Both radios of a racing quadcopter sit on one holder at the tail. Datum: deck top z = 0, x to the nose, y left, in mm.

- A hexagon post, 5.5 across flats (flats facing ±y), stands at (-74, 0). An M3 screw comes up at (-57, -1) to z = 6.1.
- The video transmitter, 30 x 21, stands on edge with its back at y = -9.5, centred at x = -62.3, z = 14.3. Its M2 holes are at x = -75.5, z = 6.3 and 22.3, for 5 mm screws through the 1 mm board. A hot shield 1.4 thick covers its back forward of x = -70.5. The antenna jack at its aft edge is 6.4 high and reaches y = -6.8.
- The receiver, 26 x 5 x 19 high, goes on the left.
- Two 3 mm aerial tubes start at x = -74, y = 11.5: one level at z = 6, one rising aft at 45° from z = 13.5.
- A 3.6 mm battery lead passes lengthwise near the centre line, above z = 15.

Stay below z = 30 and within 23 of the centre line. Ten a year.

Five things meet here in a space 30 mm high, so one printed block does the work of several brackets. It is PETG, printed standing on its floor.

The hexagon post passes through a 5.9 mm hexagonal hole and stops the block turning; one M3 screw in a 7 mm deep pilot holds it down. Above an 8.5 mm floor, a slot 8 wide takes the battery lead.

On the right a pillar stands 2 mm proud and carries the transmitter on two M2 screws, each with 4 mm of thread. That leaves 0.6 mm of air behind the hot shield. The pillar is cut away round the antenna jack, under a sloping roof that prints without support.

On the left the receiver stands in a cradle 10 high, with 1.5 mm for tape behind it and 0.4 mm of play in front. Aft of it a post has two 3.3 mm bores for the tubes, each ending at a shoulder with a 2 mm hole for the aerial wire.

CAD program (build123d, mm):

```python
"""Radio holder. Built where it stands on the deck, whose top is at z = 8 here: z = 0 is the ground under the craft."""

import math
from build123d import *

UP = (Align.CENTER, Align.CENTER, Align.MIN)
DOWN = (Align.CENTER, Align.CENTER, Align.MAX)
M3_CORE = 2.5
M3_HEAD_H = 3
M2_CORE = 1.6
FRAME_T = 5
FRAME_Z = M3_HEAD_H  # it stands on the heads of the motor screws
DECK = FRAME_Z + FRAME_T
HEX_AF = 5.5
TAIL_POST = (-74, 0)
HOLDER_X, HOLDER_W, HOLDER_H = (-79.5, -48), 15, 27
PILLAR_L, PILLAR_OUT, POST_PLAY = 8.5, 2, 0.4
SLOT_X, SLOT_Y = -68.5, (-5, 3)
HOLDER_FLOOR, HOLDER_SCREW, HOLDER_PILOT = 8.5, (-57, -1), 7
NOTCH_X, NOTCH_L, NOTCH_H = -54.5, 4, 1.2
SLOPE = ((-59, HOLDER_H), (-52, 23), (-46.5, 15))  # the wall left of the slot falls toward the nose
VTX_AT = (-62.3, 22.3)
VTX_HOLES = ((-13.2, -8), (-13.2, 8))
VTX_PILOT = 5
VTX_Y = -HOLDER_W / 2 - PILLAR_OUT
RX_L = 26
RX_T = 5
TAPE_T = 1.5
CRADLE_WALL, CRADLE_H, CRADLE_FLOOR, CRADLE_PLAY, POST_H, POST_X = 1.6, 10, 2, 0.4, 22, -72
RX_Y = HOLDER_W / 2 + TAPE_T + RX_T / 2
AERIAL_D = 3
AERIAL_X = -74
AERIAL_PLAY = 0.3
AERIALS = ((21.5, 45), (14, 0))  # height at the root, angle above the level
JACK_ROOM_D, JACK_ROOM_H, JACK_ROOF = 3.1, 7, 2.4


def polar(r, angle):
    return r * math.cos(math.radians(angle)), r * math.sin(math.radians(angle))


VTX_PLANE = Plane((VTX_AT[0], VTX_Y, VTX_AT[1]), x_dir=(1, 0, 0), z_dir=(0, -1, 0))
AERIAL_PLANES = tuple(Plane((AERIAL_X, RX_Y, z), x_dir=(0, 1, 0), z_dir=(-polar(1, a)[0], 0, polar(1, a)[1])) for z, a in AERIALS)

(rear, front), half = HOLDER_X, HOLDER_W / 2
outer = half + TAPE_T + RX_T + CRADLE_PLAY + CRADLE_WALL
with BuildPart() as holder:
    with BuildSketch(Plane.XY.offset(DECK)) as plan:
        Polygon((rear, VTX_Y), (rear + PILLAR_L, VTX_Y), (rear + PILLAR_L, -half), (front, -half),
                (front, SLOT_Y[1]), (SLOPE[-1][0], SLOT_Y[1]), (SLOPE[-1][0], half), (rear, half), align=None)
        fillet([v for v in plan.vertices() if v.X == rear and v.Y < 0], 2.4)
        fillet([v for v in plan.vertices() if v.X == front and v.Y == -half], 1.5)
    extrude(amount=HOLDER_H)
    with BuildSketch(Plane.XY.offset(DECK + HOLDER_FLOOR)) as slot:  # the battery lead's way
        with Locations((SLOT_X, SLOT_Y[0])):
            Rectangle(30, SLOT_Y[1] - SLOT_Y[0], align=Align.MIN)
        fillet(slot.vertices(), 2)
    extrude(amount=HOLDER_H, mode=Mode.SUBTRACT)
    with BuildSketch(Plane.XZ.offset(-SLOT_Y[0])):
        with BuildLine():
            edge = ThreePointArc(*((x, DECK + z) for x, z in SLOPE))
            Polyline(edge @ 1, (SLOPE[-1][0], DECK + HOLDER_H), edge @ 0)
        make_face()
    extrude(amount=-HOLDER_W, mode=Mode.SUBTRACT)
    with BuildSketch(Plane.XZ.offset(-SLOT_Y[0])):
        with Locations((NOTCH_X, DECK + HOLDER_H)):
            Rectangle(NOTCH_L, 2 * NOTCH_H)
        Polygon((front - 3, DECK + HOLDER_H), (front, DECK + HOLDER_H - 5), (front, DECK + HOLDER_H), align=None)
    extrude(amount=half, mode=Mode.SUBTRACT)
    with Locations((rear, half, DECK)):  # the aerials' post
        Box(POST_X - rear, outer - half - 0.5, POST_H, align=Align.MIN)
    with Locations((AERIAL_X, half, DECK)):  # the receiver's cradle
        Box(SLOPE[-1][0] - AERIAL_X, outer - half, CRADLE_H, align=Align.MIN)
    with Locations((POST_X, half, DECK + CRADLE_FLOOR)):
        Box(RX_L + 10, outer - half - CRADLE_WALL, CRADLE_H, align=Align.MIN, mode=Mode.SUBTRACT)
    with Locations(*(p.location for p in AERIAL_PLANES)):
        Cylinder(AERIAL_D / 2 + AERIAL_PLAY / 2, 15, align=UP, mode=Mode.SUBTRACT)
        Cylinder(AERIAL_D / 2 - 0.5, 4, align=DOWN, mode=Mode.SUBTRACT)
    with BuildSketch(Plane.XY.offset(DECK)):
        with Locations(TAIL_POST):
            RegularPolygon((HEX_AF + POST_PLAY) / 2, 6, major_radius=False)
    extrude(amount=HOLDER_H, mode=Mode.SUBTRACT)
    with BuildSketch(Plane.YZ.offset(rear)):  # room for the antenna jack, under a roof that prints without support
        with Locations((VTX_Y, VTX_AT[1] - JACK_ROOM_H / 2)):
            Polygon((0, 0), (JACK_ROOM_D, 0), (JACK_ROOM_D, JACK_ROOM_H), (0, JACK_ROOM_H + JACK_ROOF), align=None)
    extrude(amount=PILLAR_L - 1.5, mode=Mode.SUBTRACT)
    with Locations(*(VTX_PLANE * Pos(u, v) for u, v in VTX_HOLES)):
        Cylinder(M2_CORE / 2, VTX_PILOT, align=DOWN, mode=Mode.SUBTRACT)
    with Locations((*HOLDER_SCREW, DECK)):
        Cylinder(M3_CORE / 2, HOLDER_PILOT, align=UP, mode=Mode.SUBTRACT)

result = holder.part
```
